The robot hangs from three short arms of the roof frame, and this is the piece between each arm and the robot's base.

Datum: the axis of the M16 bolt. The base is a 20 mm plate with a tapped M16 hole, and it is drawn up against our piece from below. The arm is a box section 80 mm wide and 40 mm high. It ends 28 mm from the datum and lies on top of our piece. The bolt, 40 mm long, goes in from above with a 3 mm washer 30 mm across.

The roof frame is welded, so expect its three points to be 1 or 2 mm out. Allow 2 kN on one pad: the robot's weight plus a hard stop. We need 75 a year.

The pad is a short cantilever, so thickness matters most. I use 20 mm stainless 304, laser-cut to 60 x 120 mm and welded under the arm.

It reaches 90 mm back from the bolt, which puts 62 mm under the arm for the welds. At the arm's end the bending is 2 kN x 28 mm = 56 N m. Over 60 x 20²/6 = 4,000 mm³ that is 14 MPa, so the robot's stops hardly move it.

The hole is 20 mm for an M16 bolt. That lets the robot shift 2 mm any way to meet a welded frame, and the 30 mm washer still covers it. With 20 mm of pad and the washer, the bolt has 17 mm left for the base's thread.

The part in CadQuery (millimetres):

```python
"""Mount pad."""

import cadquery as cq

MOUNT_PAD = 60
MOUNT_PAD_REACH = 90
MOUNT_PAD_T = 20

result = (
    cq.Workplane("XY")
    .center((MOUNT_PAD_REACH - MOUNT_PAD / 2) / 2, 0)
    .rect(MOUNT_PAD_REACH + MOUNT_PAD / 2, MOUNT_PAD)
    .extrude(MOUNT_PAD_T)
    .edges("|Z")
    .fillet(8)
    .cut(cq.Workplane("XY").circle(20 / 2).extrude(MOUNT_PAD_T))
)
```
